We need a clean-water tank for the rear right of a round floor robot, holding at least 90 ml. It will be closed by a separate lid, watertight for life, with the joint at z 67.

Coordinates in mm from the floor under the robot's centre, x forward, y left. The room is bounded by:

- the mop bay, in front, at x -122.4
- the body's rim, 166.8 mm from the centre
- a screw post on the right, at y -99.5
- a second tank on the left, at y 26
- the tail roller, docking ports and hoses, which take everything behind x -146 where y is above -23
- a pocket in the docking face, behind, which reaches in to x -161.5 from y -39 to -15, between z 20 and 39
- the floor, which rises to z 18.5 at the rim

A capacitive sensor, 10 x 10 mm, is stuck on from behind at y 15, z 27, and reads the water through the wall. The tank is vented, so it bears only the water's weight. Volume: 300,000 a year.

What counts is filling an awkward corner. The plan follows it: straight along the mop bay at x -123, curved at 166 mm radius along the rim, flat at x -159.5 to clear the docking pocket by 2 mm, and stepped forward to x -145 beside the tail roller. The step also gives the level sensor a flat wall to sit on.

Inside, the plan measures about 25 cm². From the floor to just under the lid there are 44 mm, which makes about 110 ml.

The tank is injection moulded in ABS, which welds well to a lid of the same plastic. Walls and floor are 1.8 mm throughout, thin enough for the sensor to read through and ample for 110 g of water. Inside and outside taper alike by 0.6 degrees toward the floor, so the wall stays even and the piece leaves a plain two-part mould without slides. The bottom lies at z 19, just over the highest point of the floor. The flat rim at z 67 is the weld face.

The part in OpenSCAD (millimetres):

```openscad
// Clean tank.

$fn = 720;

DRAFT = 0.6;
TANK_R = 166;
TANK_FRONT = -123;
TANK_TOP = 67;
TANK_FLOOR = 19;
TANK_NEAR = 22;
TANK_FAR = -97;
TANK_BACK = -159.5;
TANK_WALL = 1.8;
STEP = [-145, -25];  // inner corner of the rear wall
eps = 0.01;

// How far the walls stand inside the outline at height z.
function inset(z, wall) = wall + (TANK_TOP - z) * tan(DRAFT);

function tank_outline(z, by) = [
    [TANK_FRONT - by, TANK_FAR + by, z],
    [TANK_FRONT - by, TANK_NEAR - by, z],
    [STEP.x + by, TANK_NEAR - by, z],
    [STEP.x + by, STEP.y - by, z],
    [TANK_BACK + by, STEP.y - by, z],
    [TANK_BACK + by, TANK_FAR + by, z]
];

// True to size at TANK_TOP, and narrowing toward the floor.
module drawn(wall, floor, top) {
    low = inset(floor, wall);
    high = inset(top, wall);

    intersection() {
        polyhedron(
            points = concat(tank_outline(floor, low), tank_outline(top, high)),
            faces = concat(
                [[0, 1, 2, 3, 4, 5], [11, 10, 9, 8, 7, 6]],
                [for (i = [0:5]) let (j = (i + 1) % 6) [i, i + 6, j + 6, j]]
            )
        );
        // Rounded rim
        translate([0, 0, floor])
            cylinder(h = top - floor, r1 = TANK_R - low, r2 = TANK_R - high);
    }
}

difference() {
    drawn(0, TANK_FLOOR, TANK_TOP);
    drawn(TANK_WALL, TANK_FLOOR + TANK_WALL, TANK_TOP + eps);
}
```
